Two grooved side walls of a wafer rack need a member across the top that also carries the handle. Measure x back from the rack's mouth and y from its middle.

The walls' inner faces stand at y ±91.25 as far as x 135, then turn inward at 27 degrees round an 8 mm inside radius. Each wall has a mortise 5.7 mm high and 9.5 deep, from x 42 to 124 at its mouth, with ends sloping in at 55 degrees and rounded 5 and 16 mm. M3 screws enter the mortise floors at x 57 and 109, y ±96.75.

The handle's feet stand on top at x 56, y ±56, threaded M4. Their button-head screws come from below, with washers 9 mm across; head and washer are 3.4 mm high and mustn't hang down over the wafers. The handle pulls up with 100 N, at up to 300 °C. Make 400 a year.

The lift decides the section. Each foot pulls 50 N at 40.75 mm from the wall screws, which is 2040 N·mm. If only the front 50 mm of the plate bent, less a 9.5 mm counterbore, the stress would be 2040 / (40.5 x 5.5² / 6) = 10 MPa. Baked 7075 still yields at about 45 MPa when hot, so 5.5 mm is ample. It also leaves 0.2 mm free in the mortise, so the screws clamp the plate on the floor.

One thickness throughout means that the plate is faced, profiled and drilled, then hard anodised. The tenons repeat the mortise outline with 0.05 mm of play, and their sloping ends set the walls fore and aft. The edges beside them butt on the walls and set the width.

Behind x 135 the sides follow the walls inward with a 0.2 mm gap. Counterbores 3.5 mm deep hide the handle screws.

The part in build123d (millimetres):

```python
"""Top plate."""

from math import radians, sin, tan
from build123d import *

SLOT_SPAN = 202.5
GROOVE_DEPTH = 10
GROOVE_Y = SLOT_SPAN / 2
INNER_Y = GROOVE_Y - GROOVE_DEPTH
KNEE_X = 132
KNEE_Y = 104
SLANT, SLANT_T, BEND_R = 27, 10, 8  # angle, thickness and inner radius of the wall's slanted rear part
TENON_X, TENON_L, TENON_ANGLE, TENON_R, TENON_ROOT_R = (42, 124), 9.5, 55, 16, 5
TENON_PLAY, PLAY = 0.05, 0.2  # round a tenon; along the plate's slanted sides, and over it in the mortise
SCREW_X, SCREW_INSET = (57, 109), 5.5
TOP_X = (31, 177)
TOP_T = 5.5
HANDLE_X = 56
HANDLE_SPAN = 127
FOOT_L = 15
CLEARANCE = {3: 3.4, 4: 4.5}
COUNTERBORE = {3: 7.4, 4: 9.5}
HANDLE_SINK = 3.5
SCREW_Y = INNER_Y + SCREW_INSET
FOOT_Y = (HANDLE_SPAN - FOOT_L) / 2
SIDES = (1, -1)


def slant_x(y, depth=0):
    """Where the wall's slanted outer face, or a plane so deep under it, passes y."""
    return KNEE_X + (KNEE_Y - y) / tan(radians(SLANT)) - depth / sin(radians(SLANT))


def both_sides(half):
    return [(x, -y, radius) for x, y, radius in half] + half[::-1]


def tenon(play):
    """The corners of a mortise, or of the tenon that has so much play in it."""
    inset, length = play / sin(radians(TENON_ANGLE)), TENON_L - play
    front, rear, run = TENON_X[0] + inset, TENON_X[1] - inset, length / tan(radians(TENON_ANGLE))
    return [(front, INNER_Y, TENON_ROOT_R), (front + run, INNER_Y + length, TENON_R),
            (rear - run, INNER_Y + length, TENON_R), (rear, INNER_Y, TENON_ROOT_R)]


TOP_BEND_X = slant_x(INNER_Y, SLANT_T + PLAY)
TENON = tenon(TENON_PLAY)
TOP_OUTLINE = both_sides([(TOP_X[0], INNER_Y, 0), *TENON, (TOP_BEND_X, INNER_Y, BEND_R),
                          (TOP_X[1], INNER_Y - (TOP_X[1] - TOP_BEND_X) * tan(radians(SLANT)), 0)])


def outline(corners):
    with BuildSketch(mode=Mode.PRIVATE) as sketch:
        Polygon(*[corner[:2] for corner in corners], align=None)
        for u, v, radius in corners:
            if radius:
                fillet(sketch.vertices().sort_by_distance((u, v, 0))[0], radius)
    return sketch.sketch


def from_below(x, y, z=0):
    return Plane((x, y, z), z_dir=(0, 0, -1))


with BuildPart() as part:
    with BuildSketch():
        add(outline(TOP_OUTLINE))
    extrude(amount=TOP_T)
    with Locations(*[(x, side * SCREW_Y, TOP_T) for x in SCREW_X for side in SIDES]):
        Hole(CLEARANCE[3] / 2)
    with Locations(*[from_below(HANDLE_X, side * FOOT_Y) for side in SIDES]):
        CounterBoreHole(CLEARANCE[4] / 2, COUNTERBORE[4] / 2, HANDLE_SINK)

result = part.part
```
